Porcelain posts carry two resistor banks of about 55 kg, one above the other, in an outdoor cabinet, and each post end needs a metal anchor for an M12 bolt that enters 15 to 16 mm. Counted from the post's seating face, the fired porcelain starts 6 mm in, is 56 mm across and has a plain pocket 30 mm wide whose floor lies 33 mm deep; the anchor has to sit true to height, although the width and depth of the fired pocket scatter. At 1 g sideways on a lorry the most loaded post is pulled with 540 N x (0.30 + 0.77) m / 0.40 m / 2 - 270 N = 450 N, and with sixteen anchors to a cabinet 1,920 are used a year.

Porcelain can't be tapped, so the thread goes into a steel plug that cement locks in place. The plug is 24 mm in diameter and 30 mm long, which leaves 3 mm of cement at the wall and at the floor of the pocket to take up the scatter. Its 38 x 3 mm flange forms the seating face. The M12 bolt pulls steel against steel there, so its tightening force stays out of the cement.

A groove 5 mm wide and 21 mm in diameter keys the plug against pull. Less the notches of the knurl, its shoulder has 93 mm², so 450 N presses on the cement with about 5 MPa.

Against turning, a round body and groove alone have nothing: a bolt that seizes in its thread can twist such a plug loose in the cement. So the body has a straight knurl of 1 mm pitch on both sides of the groove, 24 mm across its crests. It starts 2 mm from the flange, to leave room for the knurling wheel, and is 20 mm long without the groove. A bolt that seizes at 60 N·m, about the tightening torque of a stainless M12, shears the cement round it with 60,000 N·mm / (2π x (12 mm)² x 20 mm) = 3.3 MPa. In the plain pocket the cement holds by its bond alone, at 1.6 MPa over 27 mm of wall, so the post's designer is asked to leave the pocket unglazed.

The thread is 20 mm deep, a few millimetres more than the bolt enters. The drilled hole ends at 23.5 mm, and the closed end keeps wet cement out of the thread.

At 1,920 a year, all lathe work, free-cutting steel pays because its chips break short. The parts are tumbled and then plated with 8 µm of zinc against damp.

The part in build123d (millimetres):

```python
"""Insulator insert. Tapped M12, blind; in the cement the groove takes the pull, and a knurl the torque."""

from build123d import *

INSERT_D, INSERT_L, INSERT_FLANGE, INSERT_TAP, INSERT_DRILL = 24, 30, (38, 3), 20, 23.5
INSERT_GROOVE = (21, 12, 5)
KNURL_NOTCHES, KNURL_NOTCH, KNURL_START = 75, 0.6, 5  # pitch 1; each notch is half a square of 0.6; the start clears the flange
UP = (Align.CENTER, Align.CENTER, Align.MIN)


def outline(points):
    """A polygon; a third number rounds that corner."""
    with BuildSketch() as sketch:
        Polygon(*[p[:2] for p in points], align=None)
        for u, v, radius in (p for p in points if len(p) == 3):
            fillet(sketch.vertices().sort_by_distance((u, v, 0))[0], radius)
    return sketch.sketch


def revolved(points):
    with BuildPart() as body:
        with BuildSketch(Plane.XZ):
            add(outline(points))
        revolve(axis=Axis.Z)
    return body.part


def insert_blank():
    (d, start, width), (flange, t), r = INSERT_GROOVE, INSERT_FLANGE, INSERT_D / 2
    return revolved([(0, 0), (flange / 2, 0), (flange / 2, t), (r, t), (r, start), (d / 2, start), (d / 2, start + width), (r, start + width), (r, INSERT_L), (0, INSERT_L)])


with BuildPart() as plug:
    add(insert_blank())
    with BuildSketch(Plane.XY.offset(KNURL_START)), PolarLocations(INSERT_D / 2, KNURL_NOTCHES):
        Rectangle(KNURL_NOTCH, KNURL_NOTCH, rotation=45)
    extrude(amount=INSERT_L - KNURL_START, mode=Mode.SUBTRACT)
    Cylinder(6, INSERT_TAP, align=UP, mode=Mode.SUBTRACT)
    Cylinder(5.1, INSERT_DRILL, align=UP, mode=Mode.SUBTRACT)

result = plug.part
```
